In a servo's gear train this piece drives the output wheel and carries the highest tooth force. It turns on a 1.5 mm pin. Its lower end rests on another gear at height 0, and a stop face lies above at 9.25 mm; 0.25 mm of float is wanted.

- Output wheel: 22 teeth, module 0.75, 22.5°, shift −0.09, 11.4 mm away, from 0 to 5.2 mm, rising up to 0.15. Its shaft above has a radius of 3.7 mm.
- Driving pinion on the opposite side: 8 teeth, module 0.5, 22.5°, shift +0.25, 9.0 mm away, from 5.2 to 9.0 mm. Below it is a round body of 4.8 mm radius; the two rise together by up to 0.25.

At stall the output wheel takes 70 N at the teeth. Expect grease, damp air and 40 °C. The yearly number is 100,000.

The pinion must be low and the wheel high, so the pinion faces down. At 9.0 mm centres and module 0.5 the wheel gets 28 teeth. The 8-tooth pinion at module 0.75 needs 11.25 mm centres; its profile shift of +0.3, less the wheel's 0.09, makes up the rest to 11.4 mm and thickens its roots.

PA6, moulded in one piece, takes the load in room air only: 70 / (5.2 × 0.75) = 18 MPa, about doubled by the tooth form to 36 MPa, against a yield of 45 to 50 MPa. In damp air at 40 °C the yield falls to about 35 MPa, so the teeth have no reserve and a stall can bend them for good. Before the mould is cut, the material must change to acetal, which keeps about 50 MPa at 40 °C, and the cavity must allow for its greater shrinkage.

The pinion is 5.5 mm long, so the wheel's underside still clears the output wheel by 0.15 mm when that rises, and the round body under the driving pinion by 0.05 mm. The wheel is 3.5 mm thick. A ring-shaped dish 1.5 mm deep in its top takes out the thick plastic above the pinion, which would sink as it cools.

The bore has 0.03 mm of play on the pin. Three pin gates sit in dimples in the wheel's rim, below the thrust face.

The model, in CadQuery:

```python
"""Third gear, pinion down. Its lower end, the brief's height 0, lies at z = 26.1."""

from math import acos, cos, pi, radians, sin, tan
import cadquery as cq

LEAD_IN = 0.3
INSIDE_R = 0.3
MESH_3 = dict(module=0.5, pressure_angle=22.5, teeth=(8, 28), shift=(0.25, -0.25), addendum=(0.95, 0.9), clearance=(0.3, 0.2), backlash=0.065, wheel_thinning=0)
MESH_4 = dict(module=0.75, pressure_angle=22.5, teeth=(8, 22), shift=(0.3, -0.09), addendum=(0.94, 0.85), clearance=(0.3, 0.2), backlash=0.08, wheel_thinning=0)
ROOT_ROUND = 0.4  # in modules
GEAR_BORE = 1.53  # runs greased on its pin; ground cores, tuned at first shots
WHEEL_3, PINION_3 = (31.6, 35.1), (26.1, 31.6)
DISH_D, DISH_HUB_D, DISH_DEPTH = 8.2, 4.0, 1.5  # cored web of the third gear
GATES, GATE_R, DIMPLE_D, DIMPLE_DEPTH = 3, 5.2, 1.2, 0.3  # the compound gears' gate scars lie sunk, off the thrust faces


def level(z):
    return cq.Workplane("XY", origin=(0, 0, z))


def polar(r, angle):
    return r * cos(angle), r * sin(angle)


def teeth(z, mesh, member):
    """The pinion (member 0) or wheel (1) of a mesh: involute, with round roots. On +x the pinion has a tooth, the wheel a gap."""
    module, count, shift = mesh["module"], mesh["teeth"][member], mesh["shift"][member]
    alpha, pitch_r = radians(mesh["pressure_angle"]), module * count / 2
    base_r, tip_r = pitch_r * cos(alpha), pitch_r + module * (mesh["addendum"][member] + shift)
    root_r = pitch_r - module * (mesh["addendum"][1 - member] + mesh["clearance"][member] - shift)
    foot_r, step = root_r + module * ROOT_ROUND, 2 * pi / count
    thinning = mesh["backlash"] / 2 + member * mesh["wheel_thinning"]

    def half_angle(r):
        roll = acos(base_r / max(r, base_r))
        return (pi / 2 + 2 * shift * tan(alpha) - thinning / module) / count + tan(alpha) - alpha - tan(roll) + roll

    radii = [foot_r + (tip_r - foot_r) * k / 7 for k in range(8)]
    gear = level(z).moveTo(*polar(foot_r, member / 2 * step - half_angle(foot_r)))
    for k in range(count):
        at = (k + member / 2) * step
        rising = [polar(r, at - half_angle(r)) for r in radii]
        falling = [polar(r, at + half_angle(r)) for r in radii]
        gear = (
            gear.spline(rising[1:], includeCurrent=True)
            .threePointArc(polar(tip_r, at), falling[-1])
            .spline(falling[-2::-1], includeCurrent=True)
            .threePointArc(polar(root_r, at + step / 2), polar(foot_r, at + step - half_angle(foot_r)))
        )
    return gear.close()


def pinion(z, mesh):
    return teeth(z, mesh, 0)


def wheel(z, mesh):
    return teeth(z, mesh, 1)


def running_bore(bottom, top):
    """A gear's running bore, with a lead-in where it drops on to its pin."""
    r = GEAR_BORE / 2
    return (
        cq.Workplane("XZ")
        .polyline([(0, bottom), (r + LEAD_IN, bottom), (r, bottom + LEAD_IN), (r, top), (0, top)])
        .close()
        .revolve(360, (0, 0), (0, 1))
    )


def gate_dimples(z):
    return level(z).polarArray(GATE_R, 0, 360, GATES).circle(DIMPLE_D / 2).extrude(-DIMPLE_DEPTH)


dish = (
    level(WHEEL_3[1])
    .circle(DISH_D / 2)
    .circle(DISH_HUB_D / 2)
    .extrude(-DISH_DEPTH)
    .faces("<Z")
    .edges()
    .fillet(INSIDE_R)
)

gear = (
    pinion(PINION_3[0], MESH_4)
    .extrude(PINION_3[1] - PINION_3[0])
    .union(wheel(WHEEL_3[0], MESH_3).extrude(WHEEL_3[1] - WHEEL_3[0]))
    .cut(dish)
    .cut(gate_dimples(WHEEL_3[1]))
    .cut(running_bore(PINION_3[0], WHEEL_3[1]))
)

result = gear
```
